Each corner of a welded machine base needs a seat for its levelling screw. The seat lies at floor level in the inside corner between two upright 8 mm plates. These plates' feet run 60 mm from the corner each way, and the seat should not show beyond them.

The screw is an M16 x 40 with a hexagon head. It is turned from above, its tip on the floor, and is locked by a nut 8 mm high and 24 mm across flats. It must lift the base by at least 15 mm.

The machine weighs 650 kg and takes 40 kg of wood. With its table run out to one side, 470 kg stand on that side's two screws. On a bad floor one of them takes it all, 4.6 kN.

Shops are dusty and unheated. At four to a machine, 600 are needed a year.

This is a nut plate that has to carry 4.6 kN from the screw into the base. It is a 56 mm square of 16 mm S235 plate, laser-cut, drilled and tapped M16 through the middle, then welded in and painted with the base.

The square ends 4 mm short of the feet's edges, so it stays hidden. With the screw in the middle, 28 mm remain to each upright plate, which leaves room to turn the 24 mm nut.

The thickness does two jobs. It gives the thread eight turns. It also resists bending where the pad is welded to the side plate, 28 mm from the screw: 4,600 x 28 / (56 x 16² / 6) = 54 MPa, well below the steel's 235 MPa.

Pad and nut take 24 mm of the screw's 40, which leaves 16 mm under the head. Not all of that is lift: the screw's thread may end up to 6 mm, three pitches, below the head, and the nut stops there. Only 10 mm are sure, 5 mm short of the 15 needed. The screw must therefore be an M16 x 50, which lifts by at least 50 - 24 - 6 = 20 mm; the pad stays as it is.

The model, in CadQuery:

```python
"""Foot pad."""

import cadquery as cq

PAD, PAD_T = 56, 16  # levelling pads

result = (
    cq.Workplane("XY")
    .rect(PAD, PAD)
    .circle(16 / 2)
    .extrude(PAD_T)
)
```
